Inside a telescopic camera mast, the nut of the upper lifting screw has to be held high above the plate that carries it, with the screw running down through the middle.

- The nut's flange rests 438 mm above the plate's top face.
- The screw is 16 mm in diameter. The nut's body, 24 mm in diameter and 24 mm long, points down from its flange.
- Plate and nut flange each have four clearance holes for M4 screws on a 33 mm circle, at 45° to the plate's sides.
- Load: 750 N along the axis at most, with 1.2 N m of torque from the screw.
- A cable sleeve beside it limits the diameter to 42 mm.
- Dry, greased surroundings; 100 needed each year.

A thick-walled tube meets all of this with two saw cuts. The screw and the nut's body go inside, and the wall is thick enough to take the screws directly, so there are no flanges to weld or turn.

The nut's 24 mm body wants a 25 mm bore. With a 40 mm outside diameter the wall is 7.5 mm, and the 33 mm screw circle runs almost along its middle. Each M4 thread keeps about 1.5 mm of metal or more on either side. The tube also stays inside the 42 mm limit.

Strength doesn't decide the size. As a free-standing column 438 mm high, the tube would buckle at about 96 kN, against 750 N. So soft 6063-T6 is good enough.

Each end gets four M4 threads, 12 mm deep, cut in a jig. The saw cuts must be square, since they set how straight the nut stands on its screw.

The model, in OpenSCAD:

```openscad
// Push tube.

$fn = 96;
eps = 0.01;

M4_PITCH = 0.7;
LIFT_NUT_SCREWS_D = 33;
PUSH_TUBE_D = 40;
PUSH_TUBE_WALL = 7.5;
PUSH_TUBE_L = 438;


// Places evenly spaced on a circle.
module ring(d, count, start = 45) {
    for (k = [0 : count - 1])
        rotate([0, 0, start + 360 * k / count])
            translate([d / 2, 0, 0])
                children();
}


// A hole down from z = 0.
module drill(d, depth) {
    translate([0, 0, -depth])
        cylinder(d = d, h = depth + eps);
}


// A blind tapped hole: the thread, and the core hole under it.
module tap(m, pitch, depth) {
    drill(m, depth);
    drill(m - pitch, depth + 3 * pitch);
}


module lift_nut_screws() {
    ring(LIFT_NUT_SCREWS_D, 4)
        tap(4, M4_PITCH, 12);
}


difference() {
    cylinder(d = PUSH_TUBE_D, h = PUSH_TUBE_L);

    translate([0, 0, -eps])
        cylinder(r = PUSH_TUBE_D / 2 - PUSH_TUBE_WALL, h = PUSH_TUBE_L + 2 * eps);

    mirror([0, 0, 1])
        lift_nut_screws();
    translate([0, 0, PUSH_TUBE_L])
        lift_nut_screws();
}
```
